Small magnets help a charging head to stay on its contact block. Each needs a housing that shuts it in behind a thin wall, where it can't fall out or jump to the steel. Datum: middle of the wall's rear face; x along the wall, y away from the block (mm).

- Magnet: 20 × 3 × 4 along x, y and z, with its large face on the wall.
- Wall: 30 long, 6.5 high, 1.5 thick, standing on a flat plate. Two M2 × 8 screws come through it at x ±12.3, heads in front, sunk 0.6 into the wall.
- Room: 8 behind the wall, screw ends and nuts included.
- Load: the magnet's pull bears on the wall; the housing only has to keep it in place.
- It must open again, as magnets chip.
- Thirty a year, indoors.

The wall takes the pull, so this is only a cover, and a solid PLA print is strong enough. It matches the wall's outline, 30 × 6.5 mm, and is 4 mm deep.

The pocket is exactly as deep as the magnet, 3 mm, so the magnet lies against the wall with 1 mm of plastic behind it. Along and across, it has 0.2 mm of play. That leaves 1.15 mm above and below the magnet, and about 1 mm between the pocket and each screw hole. The holder is printed on its back, with the pocket open upward and no support.

Plain 2.3 mm holes take the screws, with nuts behind. There are no threads in the plastic to wear out when a magnet is changed. Screw ends stay about 7 mm behind the wall, inside the room given. The rear upright edges have a small chamfer.

The part in CadQuery (millimetres):

```python
"""Magnet holder. Shuts a magnet in against its wall. Origin in the middle of its open face."""

import cadquery as cq

FIT = 0.2                                   # play of a printed fit
LEAD = 0.4                                  # lead-in chamfer
CLEAR = {2: 2.3, 2.5: 2.8, 3: 3.4}          # clearance holes
MAGNET = (20, 3, 4)
HOLDER_L = 30
HOLDER_T = 4
HOLDER_H = 6.5
HOLDER_SCREW = 12.3

holder = (
    cq.Workplane("XY")
    .box(HOLDER_L, HOLDER_T, HOLDER_H, centered=(True, False, True))
    .edges("|Z and >Y")
    .chamfer(LEAD)
    .faces("<Y")
    .workplane(origin=(0, 0, 0))
    .rect(MAGNET[0] + FIT, MAGNET[2] + FIT)
    .cutBlind(-MAGNET[1])
    .faces("<Y")
    .workplane(origin=(0, 0, 0))
    .pushPoints([(s * HOLDER_SCREW, 0) for s in (1, -1)])
    .hole(CLEAR[2])
)

result = holder
```
